A rover's box has a recess in its front for cameras. We need the plate that forms the recess's right flank, two a year.

Measure from the box's front plane backward, from mid-height up, and from the recess face into the box.

1. It reaches from the front plane to a cross member at 58 mm, which has holes for M3 screws at heights ±14 and a 3 mm dowel hole at 0, all 3 mm in from the recess face.
2. A 6 mm front panel butts against its inner face, centred 3 mm back. The panel's end has M3 threads at ±14 and a dowel standing out 3 mm at 0.
3. Lid and floor seats, with foam gaskets, are at ±28, each with one M3 screw at 32 mm, 3 mm in from the recess face.
4. A motor's end, 31 mm across, stands 8 mm in from the recess face, centred 32 mm back and 2 mm below mid-height.
5. Lifting the rover by its front edge puts up to 69 N on the plate.
6. Dust and splashes must stay out.

The motor sets the thickness: only 8 mm lie between the recess face and its end. A 6 mm plate leaves 2 mm of air and is still thick enough for M3 threads in its edges. Aluminium 6061-T6, milled from flat bar, gives square ends that close the joints to a hairline. Foil tape over both upright seams seals them from outside, and the gaskets seal top and foot.

The rear end has two M3 threads and a pressed dowel between them. The dowel alone would see 69 N / 7.1 mm² = 10 MPa in shear. The load also has a lever of 58 mm: about the plate's top edge it pulls the lower screw with 69 × 58 × 42 / (42² + 14²) = 86 N, where an M3 screw bears some 2000 N. So strength decides nothing here. At the front, two clearance holes and a blind dowel socket take the panel. The socket is 3.5 mm deep and leaves the recess face closed.

Opposite the motor is a round pocket, 28 mm across and 4 mm deep, which leaves 6 mm of air at the motor's middle. Its edge stays 2.5 mm clear of the drilled hole for the floor screw.

CAD program (CadQuery, mm):

```python
"""Right cheek. In the finished part x runs backward from the middle of its length, 29 mm behind the front plane, y runs down from mid-height, and z from the recess face into the box."""

import cadquery as cq

AXLE_Y = 230
HALF_LENGTH = 262
WALL_HEIGHT = 56
WALL = 6
MID = 2  # middle of the walls above the axles
SKIN = 2
PANEL_SCREW_Z = 14
MEMBER_Y = 204
CHEEK_POCKET = 28
DOWEL_L = 8
DOWEL_SEAT = 5
DOWEL_TIGHT = 2.98
DOWEL_SLIP = 3.02
DOWEL_AIR = 0.5
CHEEK_LENGTH = HALF_LENGTH - MEMBER_Y
CLEAR = {2: 2.2, 3: 3.4, 4: 4.5}
TAP_DRILL = {2: 1.6, 3: 2.5, 4: 3.3}
BLIND = {2: (4.5, 6), 3: (7.5, 9.5), 4: (9.5, 12)}  # depth of thread and of drill


def tapped(face, points, size):
    """Cuts tapped holes at points of the workplane."""
    thread, drill = BLIND[size]
    return face.pushPoints(points).hole(size, thread).pushPoints(points).hole(TAP_DRILL[size], drill)


CHEEK_AXLE, CHEEK_JOINT = HALF_LENGTH - AXLE_Y - CHEEK_LENGTH / 2, WALL / 2 - CHEEK_LENGTH / 2
CHEEK_HOLES = [(CHEEK_JOINT, s * PANEL_SCREW_Z) for s in (-1, 1)]

cheek = (
    cq.Workplane("XY")
    .box(CHEEK_LENGTH, WALL_HEIGHT, WALL, centered=(True, True, False))
    .faces(">Z")
    .workplane(origin=(0, 0, 0))
    .pushPoints([(CHEEK_AXLE, MID)])
    .circle(CHEEK_POCKET / 2)
    .cutBlind(SKIN - WALL)
    .pushPoints(CHEEK_HOLES)
    .hole(CLEAR[3])
)

# Threads and dowel seat in the end
end = cheek.faces(">X").workplane(origin=(0, 0, WALL / 2))
cheek = (
    tapped(end, [(-PANEL_SCREW_Z, 0), (PANEL_SCREW_Z, 0)], 3)
    .pushPoints([(0, 0)])
    .hole(DOWEL_TIGHT, DOWEL_SEAT + DOWEL_AIR)
)

# Threads for the screws of floor and lid
for side in ("<Y", ">Y"):
    edge = cheek.faces(side).workplane(origin=(CHEEK_AXLE, 0, WALL / 2))
    cheek = tapped(edge, [(0, 0)], 3)

# Blind hole in the inner face, which slips over the dowel of the next plate
cheek = (
    cheek.faces(">Z")
    .workplane(origin=(0, 0, 0))
    .pushPoints([(CHEEK_JOINT, 0)])
    .hole(DOWEL_SLIP, DOWEL_L - DOWEL_SEAT + DOWEL_AIR)
)

result = cheek
```
